- Joins the two front arms of a three-rotor drone inside its fuselage. Both arm spars plug into it and come out again for transport.
- Datum: centreline x = 0; y aft from the rear face of the front frame; z from the fuselage axis.
- Spars: carbon tubes, 11.9 mm. Each axis passes through x = ±44.3, y = 10.5, z = -12.9. Going inboard it runs 16.7° aft and 5° down.
- Two 3 mm plywood frames, with facing sides at y = 0 and y = 37, carry the block.
- Room: up to z = -2, and 50 mm to each side.
- Load: 28 N of thrust at each motor, a level 418 mm from the block, so 11.7 N m per spar. The front frame has to hold the block down with 190 N, and the rear frame has to hold it up with 135 N.
- Yearly need: 40.

Two bending moments of 11.7 N m meet here and nearly cancel, so I want one stiff piece between the spars. I mill it from 6061-T6 bar. A printed block would give at the bores, and thrust would tip the motors up and inward.

Each bore is 12 mm and 39.7 mm deep, drilled and reamed on an angle plate. The spar goes in about 36 mm, so the pressure peaks near 6 × 11,700 / (12 × 36²) = 4.5 MPa. The bores end 9 mm apart and keep the middle solid. A 0.8 mm chamfer leads the tube in.

In plan the block follows the spars as a shallow V, 17 mm wide, which leaves 2.5 mm beside each bore. It is 21.5 mm high, enough for the 5° slope with about 3 mm left above and below. Two feet reach each frame. Every foot has two M3 threads 13.5 mm apart in height, so the frames are loaded in their own planes.

The part in FreeCAD (millimetres):

```python
"""Spar block. The rear face of the front frame, y = 0 in the brief, lies at y = 149 here; x and z are the brief's."""

import math
import FreeCAD as App
import Part
from FreeCAD import Vector

ARM = App.Placement(Vector(0, 106, -7.5), App.Rotation(Vector(0, 1, 0), -2.8) * App.Rotation(Vector(1, 0, 0), -8))

PLY = 3
SPAR_FRAME_Y = 146
ARM_FRAME_Y = 186
ARM_JOINT = 64
ARM_SPAR_D = 12
ARM_SPAR_FROM = 9
ARM_SPAR_Y = 48
ARM_SWEEP = 16.8
ARM_WAY = Vector(math.cos(math.radians(ARM_SWEEP)), -math.sin(math.radians(ARM_SWEEP)), 0)
BLOCK_BOTTOM, BLOCK_TOP, BLOCK_W, BLOCK_END = -25.5, -4, 17, 44
BLOCK_FRONT, BLOCK_BACK, BLOCK_NOTCH = 23, 24, (12, 7)  # where its front feet begin and its rear feet end, and the notch between those
BLOCK_THREAD = 7
BLOCK_LEAD_IN = 0.8
FRONT_BLOCK_SCREWS, REAR_BLOCK_SCREWS = ([(side * x, z) for side in (-1, 1) for z in (BLOCK_BOTTOM + 4, BLOCK_TOP - 4)] for x in (30, 18))


def arm_line(x, y_at_joint=ARM_SPAR_Y):
    """The point at station x on a line along the arm's spar."""
    return Vector(ARM_JOINT, y_at_joint, 0) + ARM_WAY * ((x - ARM_JOINT) / ARM_WAY.x)


def block_bore(side):
    """The mouth of a spar's bore in the spar block, the way outward, and the bore's depth."""
    flip = lambda v: Vector(side * v.x, v.y, v.z)
    mouth, floor = (flip(ARM.multVec(arm_line(x))) for x in (BLOCK_END, ARM_SPAR_FROM - 3))
    way = mouth - floor
    depth = way.Length
    return mouth, way * (1 / depth), depth


def block_outline():
    """The spar block as seen from above, anticlockwise."""
    mouth, way, _ = block_bore(1)
    out = Vector(way.x, way.y, 0).normalize()
    aft, end = Vector(-out.y, out.x, 0) * (BLOCK_W / 2), Vector(mouth.x, mouth.y, 0)
    reach = lambda p, x: p + out * ((x - p.x) / out.x)
    front, (notch, depth) = SPAR_FRAME_Y + PLY, BLOCK_NOTCH
    port = [reach(end - aft, 7), reach(end - aft, BLOCK_FRONT), Vector(BLOCK_FRONT, front, 0), end + aft * ((front - end.y) / aft.y), end + aft,
            reach(end + aft, BLOCK_BACK), Vector(BLOCK_BACK, ARM_FRAME_Y, 0), Vector(notch, ARM_FRAME_Y, 0), Vector(notch, ARM_FRAME_Y - depth, 0)]
    return [(p.x, p.y) for p in port] + [(-p.x, p.y) for p in port[::-1]]


def upright_edges(shape):
    """The edges that run from the block's bottom to its top."""
    middle = (BLOCK_BOTTOM + BLOCK_TOP) / 2
    return [e for e in shape.Edges if abs(e.CenterOfMass.z - middle) < 0.01]


# Both arm spars plug into it, so that their bending passes the skin by. Its four feet are screwed to two frames
on_foot = lambda v: not SPAR_FRAME_Y + PLY + 0.01 < v.y < ARM_FRAME_Y - 0.01
points = [Vector(x, y, BLOCK_BOTTOM) for x, y in block_outline()]
block = Part.Face(Part.makePolygon(points + points[:1])).extrude(Vector(0, 0, BLOCK_TOP - BLOCK_BOTTOM))
block = block.makeFillet(5.5, [e for e in upright_edges(block)
                               if abs(e.CenterOfMass.x) < BLOCK_BACK + 1 and not on_foot(e.CenterOfMass)])
block = block.makeFillet(1, [e for e in upright_edges(block)
                             if abs(e.CenterOfMass.x) > BLOCK_END or on_foot(e.CenterOfMass)])

for side in (1, -1):
    mouth, way, depth = block_bore(side)
    block = block.cut(Part.makeCylinder(ARM_SPAR_D / 2, depth + 3, mouth - way * depth, way))
    block = block.cut(Part.makeCone(ARM_SPAR_D / 2 - 1, ARM_SPAR_D / 2 + 2, 3, mouth - way * (BLOCK_LEAD_IN + 1), way))

for y, way, screws in ((SPAR_FRAME_Y + PLY, -1, FRONT_BLOCK_SCREWS), (ARM_FRAME_Y, 1, REAR_BLOCK_SCREWS)):
    for x, z in screws:
        block = block.cut(Part.makeCylinder(1.5, BLOCK_THREAD, Vector(x, y, z), Vector(0, -way, 0)))

result = block
Part.show(result)
```
